The white cover of a pipetting head has an opening at its upper left front corner. Fill it with a panel that looks like a row of level louvres. Air leaves through the cap above, so the panel need not be pierced, and spilled liquid should not get through it.

- **Opening:** 52 mm high and open at the top, in a wall 3 mm thick. It starts on the left side, 64 mm behind the front face, and goes round an upright corner of 30 mm outside radius. It ends on the front, 96 mm from the left side's outer face.
- **Cap:** rests on the panel's top edge, level with the top of the wall, and has the same outline.
- **Surface:** level with the wall's outside.

Inside there is free space behind the wall. The panel carries only part of the light cap, and is wiped daily with 70% ethanol. We build 150 machines a year, with one panel each.

Ribs that run round a 30 mm corner are awkward to cut or bend, and 150 a year won't pay for a mould. The panel is therefore printed in PA12 powder, as one curved piece.

- **Backing:** a closed wall, 2.5 mm thick, set 1.5 mm behind the cover's surface. It keeps splashes out and ties the ribs together.
- **Ribs:** nine, each 4 mm high, at 6 mm pitch, with their faces level with the cover. Only the lowest is 3.5 mm high, to leave a gap for the glue below it. The grooves between are 2 mm wide and only 1.5 mm deep, so they read as shadow lines and can still be wiped.
- **Edges:** a rib lies at the very top and another at the very bottom. Both edges are therefore the full 4 mm thick. The lower one covers the whole 3 mm edge of the opening for the glue, and the upper one gives the cap a proper seat. The extra 1 mm goes inward, where there is room.
- **Fit:** a panel exactly as large as the opening would leave no room for the glue or for the print's tolerance of about 0.3 mm, so it could stand proud of the cover or lift the cap. The panel therefore stops 0.5 mm short of the opening at the lower edge and at both upright ends: 0.3 mm for the tolerance and 0.2 mm for the glue. That makes it 51.5 mm high, 63.5 mm long on the side and 95.5 mm on the front. It is glued in with its top and its face level with the cover's, and the glue fills the gap.

CAD program (FreeCAD, mm):

```python
"""Grille, in the machine's coordinates: x to the right, y to the back, z up.

The cover's left face is at x = -114, its front face at y = 386, and the opening's lower edge at z = 608.
"""

import math

import FreeCAD as App
import Part
from FreeCAD import Vector

HEAD_X, HEAD_W, HEAD_FRONT, HEAD_Z, GRILLE_Z, GRILLE_END = -52, 124, 386, (318, 660), 608, (-18, 450)
HEAD_L = HEAD_X - HEAD_W / 2
GAP = 0.5  # for tolerance and glue, at the lower edge and both upright ends


def head_wall(inset=0):
    """The line of the wall round its left front corner: end, arc start, arc middle, arc end, end."""
    x, y, r = HEAD_L + inset, HEAD_FRONT + inset, 30 - inset
    d = r * (1 - math.sqrt(0.5))
    return [Vector(x, GRILLE_END[1] - GAP, 0), Vector(x, y + r, 0), Vector(x + d, y + d, 0),
            Vector(x + r, y, 0), Vector(GRILLE_END[0] - GAP, y, 0)]


def strip(t, inset=0):
    """The section of a bent sheet that lies to the left of the line of the wall."""
    a = head_wall(inset)
    b = head_wall(inset + t)
    return Part.Face(Part.Wire([
        Part.LineSegment(a[0], a[1]).toShape(),
        Part.Arc(a[1], a[2], a[3]).toShape(),
        Part.LineSegment(a[3], a[4]).toShape(),
        Part.LineSegment(a[4], b[4]).toShape(),
        Part.LineSegment(b[4], b[3]).toShape(),
        Part.Arc(b[3], b[2], b[1]).toShape(),
        Part.LineSegment(b[1], b[0]).toShape(),
        Part.LineSegment(b[0], a[0]).toShape(),
    ]))


def slab(span, section):
    """Extrudes a section in (x, y) between two places along z."""
    return section.translated(Vector(0, 0, span[0])).extrude(Vector(0, 0, span[1] - span[0]))


back = slab((GRILLE_Z + GAP, HEAD_Z[1]), strip(2.5, 1.5))
bars = [slab((max(z, GRILLE_Z + GAP), z + 4), strip(2)) for z in range(GRILLE_Z, HEAD_Z[1], 6)]

result = back.multiFuse(bars).removeSplitter()
Part.show(result)
```
